- One pole of a 600 V switch breaks its arc on five steel splitter plates. Two of these side walls hold the plates, one at each end.
- Datum: the switch floor, and the chute's upright centre line on it.
- Plates: 1.5 mm thick, centred 11, 16.5, 22, 27.5 and 33 mm above the floor, 28 mm deep: 13 mm from the centre line on the side with 20 mm of room, 15 mm on the other. Each ends in a tab 8 mm wide and 2.7 mm long, on the centre line. The two walls stand 22 mm apart inside.
- Floor: 4 mm thick, with a slot 20.3 x 1.8 mm on the centre line for each wall.
- A deck closes the chute 60 mm above the floor. Hot gas must be led up to it.
- Room: 20 mm from the centre line on one side, 25 mm on the other.
- The plates must stay insulated from each other, with the arc burning beside them.
- 6,000 a year.

The wall must hold five plates apart without joining them electrically, so metal is out. Vulcanised fibre stands up to brief arcs, and it is tough enough to have tabs spread against it. A flat shape in 1.5 mm sheet can be die cut complete in one stroke.

- **Slots:** 8.3 x 1.8 mm, which gives each tab 0.3 mm of play. Of the tab's 2.7 mm, 1.2 mm comes out behind and is spread there. The webs between slots are 3.7 mm wide.
- **Foot:** 20 mm wide and 3.5 mm deep, so it locates in the floor without coming through.
- **Height:** 59.7 mm. The deck is then 0.3 mm away, which keeps the foot in its slot and leads the gas up to the deck.
- **Width:** 32 mm, to cover the plates' full depth.

The outline is symmetrical, so one piece serves both ends.

CAD program (FreeCAD, mm):

```python
"""Chute cheek."""

import FreeCAD as App
import Part
from FreeCAD import Vector

CELL_H = 60
ARC_T = 1.5
TAB_L = 8
FOOT_L = 20
SLOT_PLAY = 0.3
ARC_LEVELS = [11 + 5.5 * k for k in range(5)]

foot, top = FOOT_L / 2, CELL_H - SLOT_PLAY
cheek = Part.makeBox(32, top, ARC_T, Vector(-16, 0, -ARC_T / 2))
cheek = cheek.fuse(Part.makeBox(FOOT_L, 3.5, ARC_T, Vector(-foot, -3.5, -ARC_T / 2))).removeSplitter()

# Round the top corners and the corners of the foot
upright = [e for e in cheek.Edges if e.BoundBox.ZLength > ARC_T / 2]
cheek = cheek.makeFillet(2, [e for e in upright if e.CenterOfMass.y > top - 0.1])
upright = [e for e in cheek.Edges if e.BoundBox.ZLength > ARC_T / 2]
cheek = cheek.makeFillet(1, [e for e in upright if e.CenterOfMass.y < -3.4])

slot_l, slot_w = TAB_L + SLOT_PLAY, ARC_T + SLOT_PLAY
slots = [
    Part.makeBox(slot_l, slot_w, 2 * ARC_T, Vector(-slot_l / 2, h - slot_w / 2, -ARC_T))
    for h in ARC_LEVELS
]
result = cheek.cut(Part.makeCompound(slots))
Part.show(result)
```
